A round metallic accent sits in a dish on top of a toy-class sweeping robot and gives it the look of a scanner. It doesn't move. Datum: the dish's floor, on the knob's axis.

- Round a centre hole of 2.6 mm in the dish stands a raised ring, 25.2 mm across at its foot, 25 at its top, 3.5 mm high and open in the middle over 10 mm.
- The ring's top is 1.2 mm thick and has two slots, 1.3 x 4.3 mm, with their middles 9 mm to either side of the axis.
- A 2.3 x 6 mm thread-forming screw comes from below through the dish's 1.2 mm floor.
- Children will try to twist it off.
- Total height above the dish: 8 mm at most, to pass under furniture.
- Visible face without sink marks.

Quantity: 200,000 a year.

Only the look and a child's twist load this piece. ABS takes a metallic lacquer well, and a cup shape moulds in a straight pull.

The cup is 28 mm across and 7.8 mm high, within the 8 mm allowed. Its 1.2 mm skirt slips over the ring with 0.2 mm a side, which centres it and hides the ring.

Two keys, 1 x 4 mm, hang from the roof into the ring's slots. They take the twist, so it can't loosen the screw.

A boss in the middle, 4.6 mm across at its foot, stands on the dish. The screw passes 1.2 mm of floor and bites 4.8 mm into a pilot 5.4 mm deep, so its tip never reaches the 2.4 mm of roof that is left. The top edge is rounded by 0.6 mm.

The roof is 2.5 mm thick, to keep sink marks off the visible face: where they meet it, the boss's wall is 1.5 mm thick and the keys 1 mm, and a roof bears about 60% of its own thickness, here 1.5 mm. A roof of 1.2 mm, like the skirt, would bear only 0.7 mm and show them both. The gate sits on the roof's underside, so that the roof is still fed when the thinner skirt has set.

The part in build123d (millimetres):

```python
"""Knob."""

from functools import cache
from math import copysign, radians, tan
from build123d import *

def both(*points):
    """Each point and its twin on the left side."""
    return [(side * x, y) for x, y in points for side in (1, -1)]


CENTRE = (0, 0)
WALL, THIN = 1.2, 1.0
DRAFT = 1.0
PILOT_D = 1.8
BOSS_D = 5.0
LEAD_IN = 0.3
DECK_Z = 52
UNDER_DECK_Z = DECK_Z - WALL
KNOB_D = 28
KNOB_TOP = 56.3
KNOB_ROOF = 2.5  # thick enough that boss and keys leave no sink marks on it
KNOB_KEYS, KNOB_KEY = both((9, 0)), (THIN, 4)  # keep it from turning
DISH_Z = 48.5


def discs(points, diameter):
    with BuildSketch() as sketch:
        with Locations(*points):
            Circle(diameter / 2)
    return sketch.sketch


def outline(points, fillets=None):
    """A polygon; fillets: {corner's number: radius}."""
    with BuildSketch() as sketch:
        with BuildLine():
            Polyline(*points, close=True)
        make_face()
        for k, radius in (fillets or {}).items():
            fillet(sketch.vertices().sort_by_distance(points[k])[0], radius)
    return sketch.sketch


def drafted(sketch, z0, z1, draft=0):
    """A sketch drawn out from z0 to z1; it narrows on the way by the draft."""
    solids = [Solid.extrude(face.moved(Pos(0, 0, z0)), (0, 0, z1 - z0)) for face in sketch.faces()]
    if draft:
        solids = [s.draft([f for f in s.faces() if abs(f.normal_at().Z) < 0.5], Plane.XY.offset(z0), draft * copysign(1, z1 - z0)) for s in solids]
    return solids


def pad(sketch, z0, z1, draft=0):
    add(drafted(sketch, z0, z1, draft))


def turned(points, fillets=None):
    """A section in radius and z, revolved about z."""
    return Solid.revolve(Plane.XZ * outline(points, fillets).face(), 360, Axis.Z)


def bore(points, diameter, z0, z1):
    """Round holes from z0 to z1, with a lead-in at z0."""
    r, lead = diameter / 2, copysign(LEAD_IN, z1 - z0)
    with Locations(*points):
        add(turned([(0, z0), (r + LEAD_IN, z0), (r, z0 + lead), (r, z1), (0, z1)]), mode=Mode.SUBTRACT)


def lean(height, draft=DRAFT):
    return height * tan(radians(draft))


def knob_keys(play=0):
    with BuildSketch() as sketch:
        with Locations(*KNOB_KEYS):
            Rectangle(*(size + play for size in KNOB_KEY))
    return sketch.sketch


@cache
def make_knob():
    r, h = KNOB_D / 2, KNOB_TOP - DISH_Z
    with BuildPart() as knob:
        add(turned([(0, h), (r - lean(h), h), (r, 0), (r - WALL, 0), (r - WALL - lean(h), h - KNOB_ROOF), (0, h - KNOB_ROOF)], {1: 0.6, 4: 0.4}))
        pad(discs([CENTRE], BOSS_D - 0.4), 0, h - KNOB_ROOF, -DRAFT)
        pad(knob_keys(), h - KNOB_ROOF, UNDER_DECK_Z - DISH_Z)
        bore([CENTRE], PILOT_D, 0, h - KNOB_ROOF + 0.1)
    return knob.part


result = make_knob()
```
